- Side arm of a robot's swinging front frame. It takes the lift's load from a link and passes it to a hinge behind and a castor beam ahead.
- Datum: hinge centre; x forward, z up, in mm.
- Hinge: a flanged bush, 20 outside and 10 long, turns on a 16 mm pin.
- Link pin: 16 mm, at x 190, z −24. It must not turn in the arm; its keeper plate has two 5.5 mm holes, 20 apart and 17 above the pin.
- Castor beam: upright steel face at x 215, from z −37 up.
- The castors swivel: their wheels stand 277 to 313 ahead of the hinge.
- Below: a fixed cross beam, top at z −25, from x 27 to 35; a floor plate, top at z −53.
- Swing: 3° each way.
- Load at the link pin: 5 kN down.
- 4,000 a year.

The load acts nearly in the arm's own plane, so a flat plate on edge does the job: 12 mm S355, laser-cut and welded to the beam by its 47 mm end.

The moment peaks at the link pin. The hinge takes most with the castors' wheels swung ahead: 5 × 123/313 = 1.96 kN, and 1.96 × 0.19 = 0.37 kN m. There the arm is deepest, about 51 mm, which keeps the stress to about 110 MPa with the pin's hole in it, under a third of the steel's yield.

Behind the link the lower edge rises to z −20 to pass over the cross beam. With the arm swung down, about 3 mm remains there, and over 2 mm above the floor plate. The hinge eye is 39 high round its 20 mm hole.

Welding would pull the two holes out of line, so they are reamed afterwards, together with the opposite arm's. Two M5 threads above the link pin take its keeper.

The part in CadQuery (millimetres):

```python
"""Rocker arm. Deepest at the link, from where it rises over the cross beam to the hinge.

Here forward is -x, and the hinge centre lies at x -85, z 82."""

import cadquery as cq

BEAM_X = 112
PERCH_X = (300, 425)
ROCKER_Z = 45
HINGE = (-85, 82)
LINK_X = -275
LINK_Z = (58, 85)
PIN_D = 16
BUSH_D = 20
KEEPER_HOLES = [(-10, 17), (10, 17)]
ARM_T = 12


def keeper_spots(pin, side=1):
    """The screws of a keeper that lies above its pin, or below it."""
    return [(pin[0] + u, pin[1] + side * v) for u, v in KEEPER_HOLES]


link, (x, z), eye = (LINK_X, LINK_Z[0]), HINGE, 20
edge = [(-PERCH_X[0], ROCKER_Z), (LINK_X + 10, 41, 40), (-BEAM_X - 20, z - eye, 40), (x + eye, z - eye, eye - 1), (x + eye, z + eye, eye - 1), (-PERCH_X[0], 92)]

arm = cq.Workplane("XZ").polyline([p[:2] for p in edge]).close().extrude(ARM_T / 2, both=True)
for u, v, r in (p for p in edge if len(p) == 3):
    arm = arm.edges(cq.selectors.NearestToPointSelector((u, 0, v))).fillet(r)

for spots, d in (([HINGE], BUSH_D), ([link], PIN_D), (keeper_spots(link), 5)):
    arm = arm.faces("<Y").workplane(origin=(0, 0, 0)).pushPoints(spots).hole(d)

result = arm
```
